Two of these per machine, 300 a year: live electrodes in a plasma cleaner that also carry the work, a 200 mm wafer or 2 kg of parts.

Take the middle of the shelf as datum, x across, y to the rear, in mm. Ceramic spacers 20 across hold it at (±120, ±150), each with a 14 spigot. The spacers have 0.3 radial play on their posts. A connecting strip bolts on at (-107, -99) and (-107, -83) with M4 screws and brings up to 11 A at 13.56 MHz. Earthed plates stand at x ±132 for y -60 to 60, and live metal must stay 12 away from them. The chamber walls are at x ±152.5.

Two M4 screws at (±70, -150), under the lower shelf, must be reached from above with a 3 mm key. Oxygen and argon plasma surround the shelf. It may reach 185 °C while the base under the posts stays near 57 °C.

Earthed plates at x ±132 and posts at ±120 pull the outline two ways. I make the body 230 wide, which leaves 17 mm to the plates, and widen it to 264 only in strips 30 deep at front and rear, where ears reach the posts. It is 330 deep.

The material is 3 mm 5052, laser cut flat and anodised to radiate its heat, with bare faces where the strip bolts on. A field of 6 mm holes at 13 pitch, 190 x 280, lets gas through. Even if every section were as weak as one through a row of holes, 20 N in the middle would bend it lengthwise by 20 x 300³ / (48 x 70,000 x 315) = 0.5 mm.

Hot, the corners move out 192 x 0.000024 x 128 = 0.6 mm against the base. The 15 mm post holes give 0.5 round the spigots, and the spacers' own play takes the rest. Two 8 mm holes pass the key. The upper shelf has them too, so one part serves both places.

CAD program (FreeCAD, mm):

```python
"""RF shelf."""

import math
import FreeCAD as App
import Part
from FreeCAD import Vector

BOTH = (-1, 1)
CLEARANCE = {3: 3.4, 4: 4.5, 5: 5.5, 6: 6.6}
SHELF_W, SHELF_D, SHELF_T, SHELF_R, SHELF_Y = 230, 330, 3, 6, 153
PERF_D, PERF_PITCH = 6, 13
PERF_DEEP = 280
RF_PERF_W = 190
SPIGOT_D = 14
POST_X = 120
POST_Y = 150
EAR_X = 132
EAR_HOLE = SPIGOT_D + 1
POSTS = [(i * POST_X, j * POST_Y) for i in BOTH for j in BOTH]
STACK_SCREWS, KEY_HOLE = [(s * 70, -POST_Y) for s in BOTH], 8  # the key reaches them through the lowest shelf
BUS_PITCH = 16
BUS_HOLE = 107
FEED_Y = 62
BUS_YS = [FEED_Y + s * BUS_PITCH / 2 for s in BOTH]


def staggered(pitch, wide, deep):
    """The holes of a perforated field, even about both axes."""
    rows, most = pitch * math.sin(math.radians(60)), math.floor(max(wide, deep) / pitch)
    grid = [((i + j % 2 / 2) * pitch, j * rows) for i in range(-most, most) for j in range(-most, most)]
    return [(x, y) for x, y in grid if abs(x) <= wide / 2 and abs(y) <= deep / 2]


def plate(wide, deep, y=0):
    return Part.makeBox(wide, deep, SHELF_T, Vector(-wide / 2, y - deep / 2, 0))


def holes(diameter, points):
    return [Part.makeCylinder(diameter / 2, SHELF_T + 2, Vector(x, y, -1)) for x, y in points]


ears = []
for s in BOTH:
    ear = plate(2 * EAR_X, SHELF_D - 2 * POST_Y, s * POST_Y)
    corners = [e for e in ear.Edges if e.BoundBox.ZLength > SHELF_T / 2]
    ears.append(ear.makeFillet(SHELF_R, corners))
shelf = plate(SHELF_W, SHELF_D).multiFuse(ears).removeSplitter()

cutters = holes(PERF_D, staggered(PERF_PITCH, RF_PERF_W, PERF_DEEP))
cutters += holes(EAR_HOLE, POSTS)
cutters += holes(KEY_HOLE, STACK_SCREWS)
cutters += holes(CLEARANCE[4], [(-BUS_HOLE, y - SHELF_Y) for y in BUS_YS])
shelf = shelf.cut(Part.makeCompound(cutters))

result = shelf
Part.show(result)
```
